A small roller must press a cord against a driven feed roller and give way by 1.2 mm. Your part carries that small roller and passes the spring's force to it.

Take the small roller's axis at rest as the datum, with x in the direction in which it gives way. The roller is 5 mm in diameter and 11 mm long, and turns on a steel pin of 2 x 14 mm. The part slides in a slot of a plastic guard, 4.7 mm wide, whose round end reaches x = 10.2 mm. Along the pin there are 14.6 mm of room.

The spring is 3 mm outside and 2.3 mm inside. It bears on the guard at x = 9.7 mm and is 5.5 mm long when fitted, where it gives 3 N; fully pushed back it gives 4.7 N. It must not escape sideways during assembly. Two per product, 400 a year, dry and indoors.

With under 5 N to carry, the shape matters more than strength. Cross slots, a pin hole and a peg inside a pocket would need slides in a mould, so at this number the fork is printed in PA12.

The body is 4.1 mm wide, which leaves 0.3 mm on each side in the slot, and 14 mm long along the pin. That length keeps it from tilting. Its rear end is round like the slot's and meets it after 1.2 mm, which sets the travel.

Two cheeks of 1.3 mm hold the pin in 2.1 mm holes. The throat between them is 11.4 mm for the 11 mm roller, and reaches 2.9 mm behind the axis, so the roller turns 0.4 mm clear.

The spring's seat lies at 9.7 - 5.5 = 4.2 mm, behind a 1.3 mm bridge. A peg 1.9 mm across and 2 mm long holds the spring in its 3.6 mm pocket while the fork is slid in.

The model, in build123d:

```python
"""Idler fork."""

import math
from build123d import *

DOWEL_SLIP = 2.1
FORK_L, FORK_T, FORK_CHEEK, FORK_THROAT, FORK_TRAVEL, FORK_PLAY = 14, 4.1, 1.3, 2.9, 1.2, 0.3
IDLER_SPRING = dict(wire=0.35, outer=3, active_coils=5, free_length=7.6, fitted_length=5.5)  # 3 N
IDLER_SEAT, SPRING_PEG = 4.2, (1.9, 2)


def rod(d, z0, z1):
    return Solid.make_cylinder(d / 2, abs(z1 - z0), Plane.XY.offset(min(z0, z1)))


ACROSS = Location(Plane.YZ)  # a frame whose Z runs along the fork's X


def slot(place, start, end, wide):
    """A face along the X of place, with round ends."""
    with BuildSketch() as sketch:
        with Locations(Pos(0, 0, -place.position.Z) * place * Pos((start + end) / 2, 0)):
            SlotCenterToCenter(end - start, wide)
    return sketch.sketch.face()


FORK_SLOT = FORK_T + 2 * FORK_PLAY
FORK_SLOT_L = IDLER_SEAT + IDLER_SPRING["fitted_length"] - math.sqrt(FORK_SLOT ** 2 - IDLER_SPRING["outer"] ** 2) / 2  # the spring sits in its round end

with BuildPart() as fork:
    with BuildSketch():
        add(slot(Pos(), 0, FORK_SLOT_L + FORK_PLAY - FORK_TRAVEL, FORK_T))
        Circle(DOWEL_SLIP / 2, mode=Mode.SUBTRACT)
    extrude(amount=FORK_L / 2, both=True)
    Box(2 * FORK_THROAT, FORK_T, FORK_L - 2 * FORK_CHEEK, mode=Mode.SUBTRACT)
    with Locations((IDLER_SEAT, 0)):
        Box(6, FORK_T, IDLER_SPRING["outer"] + 0.6, align=(Align.MIN, Align.CENTER, Align.CENTER), mode=Mode.SUBTRACT)
        add(ACROSS * rod(SPRING_PEG[0], 0, SPRING_PEG[1]))

result = fork.part
```
